The front half of the hand control on a pallet truck's steering handle. It meets a back half on a flat plane.

Datum: the throttle shaft, 9 mm, which lies across the head in that plane.
- Throttle: 36 deep, 48 wide, 36 high, centred on the shaft. Its leads leave above and below, within 11 of the middle and up to 11 ahead of the plane.
- Handle stem: 50.8 wide, its front face 31.75 ahead of the plane. It ends 58 below the shaft. Two M5 button screws enter it 168 and 190 below.
- Rocker switch: snaps into a 44.4 x 24.4 opening in a 3 mm wall, 37 below.
- Two 4.2 mm tapping screws come from the back half, 111 below, 42 each side.
- Shared outline: 59 above to 205 below; 72 wide at the ends, about 178 at its widest, 133 below.
- A reversing switch's neck, 24 wide, passes the top and comes 6 mm ahead of the plane.
- The grips' load goes elsewhere; this part takes thumbs and knocks.
- 200 a year; moulds must open straight.

The part is a hand-shaped shell with a throttle seat and screw bosses inside, which suits moulding. PA6-GF30 takes knocks and holds tapping screws.

Everything is drawn out square to the parting plane, so the mould needs no sliding cores. The throttle shaft lies in that plane, so its passage is a half-round notch in each half. The outer sides have 2° of draft.

The wall is 3 mm, as the rocker switch needs. The front stands 38 mm ahead of the plane, with edges rounded to 13 mm for the hand. The stem's two screws lie in wells 11 mm wide, where the shell rests on the stem and their heads sit below the surface.

The throttle drops into a cradle with 0.2 mm of play on each side. Two slim bosses take the tapping screws; their pilot holes taper from 3.6 mm at the mouth to 2.9 at the bottom. The lower end is cut out for the stem, the upper for the switch's neck.

CAD program (FreeCAD, mm):

```python
"""Head front.

x = 0 is the parting plane, and the front looks toward -x; z runs up the handle, with the throttle shaft at z = 333.
"""

import math
import FreeCAD as App
import Part
from FreeCAD import Vector

CLEAR = {3: 3.4, 4: 4.5, 5: 5.5, 6: 6.6, 8: 9, 10: 11, 12: 13.5}  # clearance holes
STEM_DEEP = 63.5
STEM_W = 50.8
HEAD_BOTTOM, HEAD_TOP, HEAD_FRONT, HEAD_BACK, HEAD_WALL, HEAD_EDGE, HEAD_DRAFT = 128, 392, -38, 59, 3, 13, 2
HEAD_OUTLINE = ((36, HEAD_BOTTOM, 17), (47, 150, 30), (102, 198, 30), (42, 262, 70), (36, HEAD_TOP, 17))  # y, z and radius of each corner
HEAD_SCREWS_Z = (143, 165)
HEAD_BOSSES = [(y, 222) for y in (-42, 42)]
THUMB_Z = 333
ROCKER_SWITCH_Z = 296
X = Vector(1, 0, 0)
Y = Vector(0, 1, 0)


def contour(corners, inset=0):
    """A closed wire in XY through counterclockwise corners, moved in by inset; a third number rounds that corner."""
    points = [Vector(c[0], c[1], 0) for c in corners]
    starts, ends, arcs = [], [], []
    for i, c in enumerate(corners):
        before = (points[i] - points[i - 1]).normalize()
        after = (points[(i + 1) % len(points)] - points[i]).normalize()
        turn = before.cross(after).z
        bend = 1 + before.dot(after)
        inward = Vector(-before.y - after.y, before.x + after.x, 0) * (1 / bend)
        corner = points[i] + inward * inset
        if len(c) > 2:
            radius = math.copysign(c[2], turn) - inset  # negative in a hollow corner
            reach = radius * turn / bend
            start, end = corner - before * reach, corner + after * reach
            middle = corner + inward * radius - Vector(inward).normalize() * radius
            arcs.append(Part.Arc(start, middle, end).toShape())
        else:
            start = end = corner
            arcs.append(None)
        starts.append(start)
        ends.append(end)
    edges = []
    for i, arc in enumerate(arcs):
        if arc:
            edges.append(arc)
        edges.append(Part.LineSegment(ends[i], starts[(i + 1) % len(starts)]).toShape())
    return Part.Wire(edges)


def block(x, y, z):
    """A box between the limits x, y and z."""
    return Part.makeBox(x[1] - x[0], y[1] - y[0], z[1] - z[0], Vector(x[0], y[0], z[0]))


THROTTLE_HALF = (18, 24, 18)
BELLY_NECK, HEAD_SEAT, STEM_PLAY = ((-6, 14), (-12, 12)), STEM_DEEP / 2 + HEAD_WALL, 0.3


def tapered(spots, size, start, end, draft=0.5):
    """A round or oblong feature of that size at x = start, which widens by its draft toward x = end."""
    grow = abs(end - start) * math.tan(math.radians(draft))
    features = []
    for y, z in spots:
        if isinstance(size, tuple):
            sections = []
            for x, more in ((start, 0), (end, grow)):
                a, b = size[0] / 2 + more, size[1] / 2 + more
                sections.append(Part.makePolygon([
                    Vector(x, y - a, z - b),
                    Vector(x, y + a, z - b),
                    Vector(x, y + a, z + b),
                    Vector(x, y - a, z + b),
                    Vector(x, y - a, z - b),
                ]))
            features.append(Part.makeLoft(sections, True, True))
        else:
            features.append(Part.makeCone(size / 2, size / 2 + grow, abs(end - start), Vector(start, y, z), Vector(end - start, 0, 0)))
    return features


def head_body(inset):
    """The front half of the flared head, less an inset; it parts on x = 0."""
    outline = [*HEAD_OUTLINE, *[(-y, z, r) for y, z, r in HEAD_OUTLINE[::-1]]]
    sections = []
    for x, move in ((0, inset), (-70, inset + 70 * math.tan(math.radians(HEAD_DRAFT)))):
        wire = contour(outline, move)
        wire.Placement = App.Placement(Vector(x, 0, 0), App.Rotation(Vector(1, 1, 1), 120))
        sections.append(wire)
    body = Part.makeLoft(sections, True, True)

    profile = Part.Face(contour([(HEAD_FRONT, 100), (40, 100), (HEAD_BACK, 160, 40), (HEAD_BACK, 345, 40), (27, 420), (-12, 420), (HEAD_FRONT, 362, 60)], inset))
    profile.Placement = App.Placement(Vector(0, 120, 0), App.Rotation(X, 90))
    body = body.common(profile.extrude(Vector(0, -240, 0)))

    crown = []
    for f in body.Faces:
        u0, u1, v0, v1 = f.ParameterRange
        if f.normalAt((u0 + u1) / 2, (v0 + v1) / 2).x < -0.5:
            crown.append(f)
    rim = [e for f in crown for e in f.Edges if sum(any(e.isSame(o) for o in g.Edges) for g in crown) == 1]
    return body.makeFillet(HEAD_EDGE - inset, rim)


def head_skin():
    """The outside of a shell, with the wells that its screws lie in."""
    return head_body(0).cut(tapered([(0, z) for z in HEAD_SCREWS_Z], 11, -HEAD_SEAT, -70, 1))


def make_head_front():
    """As moulded."""
    deep, wide, high = [2 * half + 0.4 for half in THROTTLE_HALF]
    room = head_body(HEAD_WALL)
    room = room.cut(tapered([(0, z) for z in HEAD_SCREWS_Z], 15.5, -STEM_DEEP / 2, -70, 1))
    room = room.cut(tapered(HEAD_BOSSES, 7.6, 0, -70))
    room = room.cut(tapered([(0, THUMB_Z)], (wide + 3.4, high + 3.4), 0, -70))
    shell = head_skin().cut(room)

    # the throttle's cradle
    shell = shell.cut(tapered([(y, THUMB_Z) for y in (-12, 12)], (22, high - 0.4), HEAD_FRONT + HEAD_WALL, -deep / 2))
    shell = shell.cut(tapered([(0, THUMB_Z)], (wide, high), -deep / 2, 1))
    shell = shell.cut(tapered([(0, THUMB_Z)], (30, high + 12), -14, 1))

    shell = shell.cut(tapered([(0, HEAD_BOTTOM)], (STEM_W + 2 * STEM_PLAY, 16), -STEM_DEEP / 2, 1, 1))
    shell = shell.cut(tapered([(0, HEAD_TOP)], (BELLY_NECK[1][1] * 2 + 0.5, 12), BELLY_NECK[0][0] - 0.25, 1))
    shell = shell.cut(Part.makeCylinder(9.6 / 2, 100, Vector(0, -50, THUMB_Z), Y))
    for z in HEAD_SCREWS_Z:
        shell = shell.cut(Part.makeCylinder(CLEAR[5] / 2, HEAD_WALL, Vector(-HEAD_SEAT, 0, z), X))
    shell = shell.cut(block((HEAD_FRONT, HEAD_FRONT + HEAD_WALL), (-22.2, 22.2), (ROCKER_SWITCH_Z - 12.2, ROCKER_SWITCH_Z + 12.2)))
    shell = shell.cut(tapered(HEAD_BOSSES, 2.9, HEAD_FRONT + HEAD_WALL - 0.5, 1, 0.55))
    return shell.removeSplitter()


result = make_head_front()
Part.show(result)
```
